The rotor of a servo motor carries ten magnets on a stacked core, 40 mm long. This is the sheet for it; we build 10,000 motors a year, and the core should reach the press as one pack.

From the axis outwards:
- Shaft: 28.06 mm, with a slot 5.1 wide whose floor lies 12.6 mm from the axis.
- Magnets: ten, evenly spaced, 18.5 wide, inner face at radius 37.5. They are glued on and need to be set at the right pitch. Tops at radius 41.
- Stator: bore 84, surrounding the core, made of 0.5 mm electrical sheet.

The magnets send about 0.9 T peak across the gap. Torque peaks at 13.5 N m and reverses; top speed is 3,000 rpm. Spare mass is unwelcome.

The sheet is 77 mm across at its widest, so it fits inside the stator's 84 mm bore. Both sheets can then be stamped from one strip of 0.5 mm M400-50A, and the rotor costs no extra steel. Eighty make the core; five half-sheared pegs lock each sheet to the next.

Ten ribs, 4.8 mm wide and 1 mm high, fill the spaces between the magnets' feet and set their pitch.

Five 13 mm holes on a 49 mm circle save mass. They lie in line with ribs and leave 6.5 mm of steel below them. Half a pole's flux is 0.9 x 26.4 / π = 7.6 T mm, so that ring runs at 1.2 T.

The 28 mm bore presses onto the shaft with 0.06 mm of interference. A tab, 5 mm wide and 1.2 mm high, fixes the angle. If the press slipped, the tabs would take about 1 kN at peak torque, under 40 MPa on their flanks.

The part in CadQuery (millimetres):

```python
"""Rotor lamination."""

from math import cos, radians, sin
import cadquery as cq

CORE_SEAT_D = 28
TAB_W, TAB_H = 5, 1.2  # the rotor sheets' key
SHEET_T = 0.5
POLES = 10
LOCK_D, LOCK_H, LOCK_PRESS = 2, 0.25, 0.02  # half-sheared interlocks: the die presses each sheet's pegs into the pits of the next
ROTOR_LOCK_AT = 30
CORE_D = 75
LIGHTEN_D, LIGHTEN_CIRCLE, POLE_RIB_W, POLE_RIB_H = 13, 49, 4.8, 1


def polar(radius, angle):
    return radius * cos(radians(angle)), radius * sin(radians(angle))


def pole_rib():
    """The rib between two magnets, on the +y axis."""
    return (
        cq.Workplane("XY")
        .box(POLE_RIB_W, POLE_RIB_H + 1, SHEET_T, centered=(True, False, False))
        .translate((0, CORE_D / 2 - 1, 0))
        .edges("|Z and >Y")
        .fillet(0.3)
    )


LIGHTEN_HOLES = [polar(LIGHTEN_CIRCLE / 2, a) for a in range(54, 414, 72)]
ROTOR_LOCKS = [polar(ROTOR_LOCK_AT, a) for a in range(18, 360, 72)]


def interlocks(places):
    """The pegs on top of a sheet and the pits under them."""
    pegs = (
        cq.Workplane("XY", origin=(0, 0, SHEET_T))
        .pushPoints(places)
        .circle((LOCK_D + LOCK_PRESS) / 2)
        .extrude(LOCK_H)
    )
    pits = cq.Workplane("XY").pushPoints(places).circle(LOCK_D / 2).extrude(LOCK_H)
    return pegs, pits


pegs, pits = interlocks(ROTOR_LOCKS)
sheet = cq.Workplane("XY").circle(CORE_D / 2).circle(CORE_SEAT_D / 2).extrude(SHEET_T)
rib = pole_rib()
for i in range(POLES):
    sheet = sheet.union(rib.rotate((0, 0, 0), (0, 0, 1), i * 360 / POLES))

tab = (
    cq.Workplane("XY")
    .box(TAB_W, 4, SHEET_T, centered=(True, False, False))
    .translate((0, CORE_SEAT_D / 2 - TAB_H, 0))
    .edges("|Z")
    .fillet(0.3)
)
lighten = cq.Workplane("XY").pushPoints(LIGHTEN_HOLES).circle(LIGHTEN_D / 2).extrude(SHEET_T)

result = sheet.union(tab).cut(lighten).union(pegs).cut(pits)
```
